A crawler track is kept taut by springs that push its front wheel forward, and this part passes their thrust, up to 351 kN, from a central beam into the two slides that carry the wheel's axle. Taking the axle's height and the track's middle as datum, the slides' end faces are 50 mm wide and 140 mm high, centred 169.5 mm to each side, with M16 threads 40 mm above and below; the beam, 90 mm thick, is welded on behind, reaches 148 mm to each side at axle height, and extends from 60 mm below to 128 mm above, where it is 150 mm wide. The springs push on it 58 mm above the axle. All of it slides back up to 55 mm in mud between frame walls at 196 mm, with guide bars from 146 mm outward that begin 71 mm above and below, and 200 are needed a year.

Each slide takes half the thrust, 175.5 kN. Between the beam's edge at 148 mm and the slide's centre at 169.5 mm only this plate carries it, on a 21.5 mm lever. In 40 mm of plate, 140 mm high, that is 3.8 kN m on 37,300 mm³, or about 100 MPa in bending. As the springs push 58 mm above the axle, the same strip is also twisted by 175.5 kN × 58 mm, or 10.2 kN m. On 0.275 × 140 × 40², or 61,600 mm³, that is 165 MPa in shear, and together with the bending about 300 MPa.

S355 of this thickness yields at 345 MPa, which would leave too little for a blow that drives the wheel back onto its stop. The plate is therefore of S690QL, which yields at 690 MPa in the same 40 mm, or 2.3 times the stress. This steel is quenched and tempered, so plate and beam are warmed to 150 °C before they are welded, with a low-hydrogen filler. One of S355's strength will do, as the thrust presses the two together.

The outline follows what surrounds it. At axle height it is 389 mm wide and 140 mm high, so it runs between the guide bars with 1 mm above and below, and clears the frame walls by 1.5 mm. Above the slides it narrows to 135 mm from the middle, which passes the upper bars by 11 mm, and rises to 138 mm. That leaves a 10 mm ledge above and below the beam for its weld.

Four 18 mm holes take the slides' M16 bolts, so the wheel can be taken off its yoke. A flat plate needs only cutting, and its holes are finished in a jig.

CAD program (OpenSCAD, mm):

```openscad
// Idler yoke.

$fn = 96;

CLEAR_16 = 18;
LINK_PITCH = 215.9;
LINK_HALF = 124.5 / 2;
SHOE_T = 16;
GROUSER_H = 32;
SPROCKET_TEETH = 23;
WHEEL_R = LINK_PITCH / 2 / sin(360 / SPROCKET_TEETH);
LOWER_RUN = LINK_HALF + SHOE_T + GROUSER_H;
WHEEL_Z = LOWER_RUN + WHEEL_R;
ROLLER_W = 286;
SEAL_GAP = 1.5;
BLOCK_T = 50;
BLOCK_Y = ROLLER_W / 2 + SEAL_GAP + BLOCK_T / 2;
SLIDE_H = 140;
YOKE_T = 40;  // of S690QL, as bending and twist together reach 300 MPa
RECOIL_Z = 568;
YOKE_BOLTS = [for (y = [-BLOCK_Y, BLOCK_Y], z = [-40, 40]) [y, z]];

half = BLOCK_Y + BLOCK_T / 2;
rise = RECOIL_Z - WHEEL_Z;

top = rise + 80;
top_half = 80;
foot_half = 135;
corner_r = 20;
flank_angle = atan2(top - SLIDE_H / 2, foot_half - top_half);
corner_x = top_half - corner_r * tan(flank_angle / 2);

eps = 0.1;

module outline() {
    square([2 * half, SLIDE_H], center = true);

    // Raised middle with rounded shoulders
    hull() {
        translate([-foot_half, 0])
            square([2 * foot_half, SLIDE_H / 2]);
        for (x = [-corner_x, corner_x])
            translate([x, top - corner_r])
                circle(r = corner_r);
    }
}

module holes(d, points, depth) {
    for (p = points)
        translate(p)
            cylinder(d = d, h = depth, center = true);
}

difference() {
    linear_extrude(height = YOKE_T, center = true)
        outline();
    holes(CLEAR_16, YOKE_BOLTS, YOKE_T + 2 * eps);
}
```
